Our centrifuge rotor has seats for 1.5 ml tubes, and users sometimes want to spin 0.5 ml ones. Design the adapter that makes up the difference.

Take the rotor's seat face as zero. The seat is a bore of 11.0 mm, countersunk to 12 mm at the face, and leans at 45° with its mouth 30 mm from the spin axis. It is open below, and neighbouring seats are 15.5 mm apart. The small tube has a 7.9 mm body, a 10 mm rim and is 30 mm long; full, it weighs about 1 g. Top speed is 12,000 rpm. The adapter is dropped in and taken out by hand, and gets washed or wiped with ethanol. Two go with each machine, so 20,000 a year.

At full speed the small tube pulls about 0.001 × 0.039 × 1,257² ≈ 62 N, of which 44 N runs along the sleeve. Polypropylene carries that easily and stands ethanol. It is moulded, with a core pin for the bore.

The outside is 10.8 mm, for 0.2 mm of play in the seat. A rim 13 mm across and 1.2 mm thick hangs on the seat's face beyond the countersink, and leaves about 2 mm to the next one.

The bore is 8.1 mm at mid-length and tapers slightly, so it leaves the pin and guides the tube. Its mouth is bevelled to 9.3 mm, which still leaves a ledge for the tube's 10 mm rim: 44 N on about 10 mm² is 4 MPa.

The sleeve is 16 mm long, so it steadies the straight upper part of the tube and lets the tip hang free. The wall comes out at an even 1.35 mm, and the lower edge is bevelled to find the seat.

The part in build123d (millimetres):

```python
"""Tube adapter."""

from build123d import *

ADAPTER_D = 10.8
ADAPTER_BORE = 8.1
ADAPTER_L = 16
ADAPTER_RIM = 13
ADAPTER_RIM_T = 1.2


def turned(*points):
    """A solid of revolution about z through the points (r, z); (r, z, radius) rounds that corner."""
    with BuildPart() as body:
        with BuildSketch(Plane.XZ) as profile:
            Polygon(*[p[:2] for p in points], align=None)
            for r, z, radius in [p for p in points if len(p) == 3]:
                fillet(profile.vertices().sort_by_distance((r, z, 0))[0], radius)
        revolve()
    return body.part


r, bore = ADAPTER_D / 2, ADAPTER_BORE / 2

result = turned((bore - 0.08, -ADAPTER_L), (r - 0.4, -ADAPTER_L), (r, 1 - ADAPTER_L), (r, 0), (ADAPTER_RIM / 2, 0), (ADAPTER_RIM / 2, ADAPTER_RIM_T),
              (bore + 0.6, ADAPTER_RIM_T), (bore + 0.07, ADAPTER_RIM_T - 0.5))
```
